- First gear in the forearm roll drive of a small welding robot.
- It sits on a servo motor's plain shaft: 8 mm across, 30 long, with a flat 0.5 deep from 6 mm off the motor's face to the end.
- It drives a steel spur wheel of module 1 with 60 teeth, 10 wide, at 50 mm centres. The wheel's teeth lie 15.5 to 25.5 mm from the motor's face.
- Torque: 0.32 N m rated, about 1 N m in peaks, both ways, at up to 4500 rpm.
- Play at this gear is divided by 75 at the forearm.
- Closed, greased housing. 20 a year.

Centres of 50 mm and a 60-tooth wheel leave 40 teeth. At the 20 mm pitch radius, a 1 N m peak is a tooth force of 50 N, roughly 12 MPa at the root. Quenched and tempered 42CrMo4 carries that without case hardening, so there is no distortion to grind out after hobbing.

The teeth are 11 mm wide, half a millimetre more than the wheel on each side, so small errors in assembly don't shorten the contact.

A key would be large for an 8 mm shaft, and the motor already has a flat. I add a hub on the motor's side, 18 across and 9 long, with an M4 thread through its 5 mm wall. The set screw bears on the flat 10 mm from the motor's face, and is tightened before the motor goes into the housing. The bore runs right through, chamfered at the hub so that it starts easily on the shaft.

The model, in build123d:

```python
"""Roll pinion. z = 0 is the teeth's near face, 15 mm from the motor's face; the hub points to the motor, toward -z."""

import math
from build123d import *

LEAD_IN = 0.5  # chamfer on bores and spigots
ROLL_PINION_TEETH = 40
ROLL_FACE = 10
UP = (Align.CENTER, Align.CENTER, Align.MIN)


def frame(origin, z, x):
    return Location(Plane(origin, x_dir=x, z_dir=z))


AHEAD = frame((0, 0, 0), (1, 0, 0), (0, 0, -1))  # z along x
FLIP = Rot(180, 0, 0)


def holes(points, d, z0, z1, on=Location()):
    """Takes holes of diameter d out of the part being built, from z0 to z1 of that frame."""
    with Locations(*[on * Pos(x, y, min(z0, z1)) for x, y in points]):
        Cylinder(d / 2, abs(z1 - z0), align=UP, mode=Mode.SUBTRACT)


def seat(d, mouth, floor, on=Location()):
    """A bore with its lead-in at the mouth."""
    holes([(0, 0)], d, mouth, floor, on)
    with Locations(on * Pos(0, 0, mouth) * (Location() if floor > mouth else FLIP)):
        Cone(d / 2 + LEAD_IN, d / 2, LEAD_IN, align=UP, mode=Mode.SUBTRACT)


def disc(d, z0, z1, on=Location(), mode=Mode.ADD):
    with Locations(on * Pos(0, 0, min(z0, z1))):
        Cylinder(d / 2, abs(z1 - z0), align=UP, mode=mode)


def involute(module, teeth, backlash):
    """One flank from root to tip, as (radius, half the tooth's angle)."""
    pitch, alpha = module * teeth / 2, math.radians(20)
    base, inv = pitch * math.cos(alpha), lambda a: math.tan(a) - a
    half = lambda r: (math.pi * module / 2 - backlash) / (2 * pitch) + inv(alpha) - inv(math.acos(min(base / r, 1)))
    low = max(base, pitch - module)
    return [(r, half(r)) for r in (pitch - 1.25 * module, *(low + (pitch + module - low) * k / 4 for k in range(5)))]


def gear_face(module, teeth):
    """Involute teeth, 20 degrees, with a tooth on +x."""
    flank, edges = involute(module, teeth, 0.06 * module), []
    point = lambda r, a: Vector(r * math.cos(a), r * math.sin(a))
    for k in range(teeth):
        a, step = 2 * math.pi * k / teeth, 2 * math.pi / teeth
        rise, fall = [point(r, a - h) for r, h in flank], [point(r, a + h) for r, h in flank[::-1]]
        edges += [Edge.make_line(*rise[:2]), Edge.make_three_point_arc(rise[1], rise[3], rise[5]), Edge.make_three_point_arc(rise[5], point(flank[-1][0], a), fall[0]),
                  Edge.make_three_point_arc(fall[0], fall[2], fall[4]), Edge.make_line(*fall[4:]), Edge.make_line(fall[5], point(flank[0][0], a + step - flank[0][1]))]
    return Face(Wire(edges))


with BuildPart() as pinion:
    add(Solid.extrude(gear_face(1, ROLL_PINION_TEETH), (0, 0, ROLL_FACE + 1)))
    disc(18, 0, -9)
    seat(8, -9, ROLL_FACE + 1)
    holes([(0, 0)], 4, 0, 10, Pos(0, 0, -5) * AHEAD)

result = pinion.part
```
